Two of these hang from a lifting frame and keep it centred over a 60 mm stroke; other parts keep it level. Datum: the frame's underside, lift down, all in mm. The frame has a locating hole 20 across and 4 deep, with three M6 screws coming down 16 from its axis, at -10°, 90° and 190°. Below stands a fixed column. Its top is 35.5 under the datum and holds a dry bush, bore 20, 10 long. Beneath that the bore is 22 and ends at 133. A fixed M5 stop screw points at the axis from the -90° side, 59 under the datum; its tip is 7.5 from the axis. Stops must act 0.5 beyond each end of the stroke. Keep 25 open above the column for fingers. The frame's turntable pushes each sideways with up to 700 N, lift raised. 1,000 a year.

The same piece can guide and also stop the lift at both ends. I turn it from C45, with a 46 mm flange and a shank of 19.92 that runs in the bush. The shank is induction hardened and ground, since it slides dry.

Its length is 132.5, so the tip lands on the chassis under the column, 0.5 below the stroke. For the upper stop, a slot 6 wide and 3 deep runs along the side that faces the stop screw. Its lower end meets the screw 0.5 past the top. The three screw threads are unevenly spaced, so the post fits one way only and the slot always faces the screw.

The flange is 10 thick: with the overtravel, that leaves just 25 above the column. A short stub on top locates in the frame.

Raised, 700 N acts over about 90 mm between bush and flange. That is 63 N m, or 81 MPa in the shank, which C45 bears easily.

The part in build123d (millimetres):

```python
"""Guide post."""

import math
from functools import cache
from build123d import *

PLAY = 0.04
LEAD_IN = 0.5
PAD_Z = 36
STROKE = 60
FRAME_Z = 165
GUIDE_PLAY = 0.08
POST_D, POST_SEAT, POST_FLANGE, POST_SCREW_R, POST_SCREW_ANGLES = 20, 4, (46, 10), 16, (-10, 90, 190)
COLUMN_PILOT = (30, 3)
OVERTRAVEL = 0.5
STOP_SCREW_Z = 106
POST_SLOT = (6, 3)
PILOT_FLOOR_Z = PAD_Z - COLUMN_PILOT[1] - 1
POST_L = FRAME_Z - PILOT_FLOOR_Z - OVERTRAVEL  # its tip is the lower stop, shut in by the column
DOWN = (Align.CENTER, Align.CENTER, Align.MAX)
Y = Vector(0, 1, 0)


def polar(r, angle, centre=(0, 0)):
    return centre[0] + r * math.cos(math.radians(angle)), centre[1] + r * math.sin(math.radians(angle))


POST_SCREWS = [polar(POST_SCREW_R, a) for a in POST_SCREW_ANGLES]


def holes(points, z, d, depth):
    """Plain holes down from height z."""
    with Locations(*[(*p, z) for p in points]):
        Cylinder(d / 2, depth, align=DOWN, mode=Mode.SUBTRACT)


def shape(points, r=0):
    """A polygon, its corners rounded by r."""
    with BuildSketch() as sketch:
        area = sum(a[0] * b[1] - a[1] * b[0] for a, b in zip(points, [*points[1:], points[0]]))
        Polygon(*(points if area > 0 else points[::-1]), align=None)
        if r:
            fillet(sketch.vertices(), r)
    return sketch.sketch


def rounded(width, length, r):
    with BuildSketch() as sketch:
        if 2 * r >= max(width, length):
            Circle(r)
        elif 2 * r >= min(width, length):
            SlotOverall(max(width, length), 2 * r, rotation=90 * (length > width))
        else:
            RectangleRounded(width, length, r)
    return sketch.sketch


def revolved(profile):
    """Adds the solid of a half section given as (diameter, z)."""
    revolve(Plane.XZ * shape([(d / 2, z) for d, z in profile]), Axis.Z)


def along_y(section, y0, y1, mode=Mode.ADD):
    """Extrudes a section drawn as (x, z)."""
    return extrude(Plane.XZ.offset(-y0) * section, y1 - y0, dir=Y, mode=mode)


GUIDE_POST = [
    (0, -POST_L), (POST_D - 2, -POST_L), (POST_D - GUIDE_PLAY, 2 - POST_L), (POST_D - GUIDE_PLAY, -POST_FLANGE[1]), (POST_FLANGE[0], -POST_FLANGE[1]), (POST_FLANGE[0], 0),
    (POST_D - PLAY, 0), (POST_D - PLAY, POST_SEAT - 2 * LEAD_IN), (POST_D - PLAY - 2 * LEAD_IN, POST_SEAT - LEAD_IN), (0, POST_SEAT - LEAD_IN),
]  # fmt: skip
SLOT_TOP = STOP_SCREW_Z - FRAME_Z
SLOT_L = STROKE + OVERTRAVEL - (POST_SLOT[0] - 5) / 2


@cache
def make_guide_post():
    """Hangs from z = 0. Its flange's three screws fit one way only, with the slot toward the stop screw; the slot's lower end meets that 0.5 past the top of the stroke."""
    with BuildPart() as post:
        revolved(GUIDE_POST)
        holes(POST_SCREWS, 0, 6, POST_FLANGE[1])
        along_y(Pos(0, SLOT_TOP - SLOT_L / 2) * rounded(POST_SLOT[0], SLOT_L + POST_SLOT[0], POST_SLOT[0] / 2), -POST_D, POST_SLOT[1] - POST_D / 2, Mode.SUBTRACT)
    return post.part


result = make_guide_post()
```
